This axle carries the more heavily loaded gear cluster of a small zinc gearbox and sets the cluster's height. Heights are from the case boss on which it stands, in mm.

- Case: blind hole Ø2 H7, 4.6 deep.
- Cluster: bore Ø2 H7, must run from 3.0 to 9.3, up to 500 rpm, greased.
- Neighbouring wheel: tip radius 8.24, on an axis 10 away, between 0.5 and 2.5.
- Cover: bore Ø2 H7, from 9.5 to 11.1; it may support the axle under load but must not be located by it.
- Side loads in a stall, nearly in line in the worse direction: 53 N at 4.25 and 86 N at 7.6.
- Needed: 20,000 a year.

The cluster has to float 3 mm above the boss while another wheel sweeps past below it. A collar turned on the pin, 3.0 high, holds it there and stops the pin when it is pressed in. At Ø3 the collar clears the wheel's tips by 10 - 8.24 - 1.5 = 0.26 mm.

Held at the foot alone, the pin would see 53 × 4.25 + 86 × 7.6 = 879 N·mm, about 1,090 MPa. So its Ø1.96 shank runs on to 11.0, where the cover's bore supports it once 0.04 of play is used up. The Ø2.02 foot is 4.5 long, nearly the depth of the hole, to spread the load in the zinc.

Such stress, and gears running on the shank, call for hardened 100Cr6. The pin is turned soft from bar of the collar's size; foot and shank are ground in one holding after hardening.

CAD program (CadQuery, mm):

```python
"""Collared pin. Its long foot is pressed in up to the collar, which keeps the cluster on its level.

The solid's Z = 0 is the end of the foot, so the case boss lies at Z = 4.5.
The constants that end in _Z count from the case's rear face, where the boss is at 2.
"""

import cadquery as cq

CASE_H = 12.2
FLOOR = 1.5
FLANGE_T = 2
PANEL_H = 1
EDGE_R = 0.2
POCKET_DEPTH = 1.1
VENT_LAND = 0.5  # in front of a drilled seat
PIN_D = 2  # H7 in case and cover
PIN_PRESS = 0.02  # on the foot
PIN_PLAY = 0.04  # off the shank: the cluster runs with it, and the pin doesn't locate the cover
PIN_END_GAP = 0.1
PIN_COLLAR_D = 3  # the pin's stop, on which the cluster runs
PIN_LONG_FOOT_L = 4.5  # ends 0.1 short of the case's H7 depth
FLOOR_BOSS_H = 0.5
FIRST_BOSS_H = 1
RUN_OUT = 0.5
LEVEL_GAP = 0.5  # between wheels that overlap
FIRST_WHEEL_W = 2
FLANGE_Z = CASE_H + FLANGE_T
FACE_Z = FLANGE_Z + PANEL_H
POCKET_Z = FACE_Z - POCKET_DEPTH
PIN_SEAT_END = POCKET_Z - VENT_LAND
FLOOR_BOSS_Z = FLOOR + FLOOR_BOSS_H
FIRST_WHEEL_Z = FLOOR + FIRST_BOSS_H
SECOND_WHEEL_Z = FIRST_WHEEL_Z + FIRST_WHEEL_W + LEVEL_GAP
COLLARED_PIN_Z = FLOOR_BOSS_Z - PIN_LONG_FOOT_L
COLLARED_PIN_L = PIN_SEAT_END - RUN_OUT - PIN_END_GAP - COLLARED_PIN_Z

pin = (
    cq.Workplane("XY")
    .circle((PIN_D + PIN_PRESS) / 2)
    .extrude(PIN_LONG_FOOT_L)
    .faces(">Z")
    .workplane()
    .circle(PIN_COLLAR_D / 2)
    .extrude(SECOND_WHEEL_Z - FLOOR_BOSS_Z)
    .faces(">Z")
    .workplane()
    .circle((PIN_D - PIN_PLAY) / 2)
    .extrude(COLLARED_PIN_L - PIN_LONG_FOOT_L - (SECOND_WHEEL_Z - FLOOR_BOSS_Z))
    .faces("<Z or >Z")
    .edges()
    .chamfer(EDGE_R)
)

result = pin
```
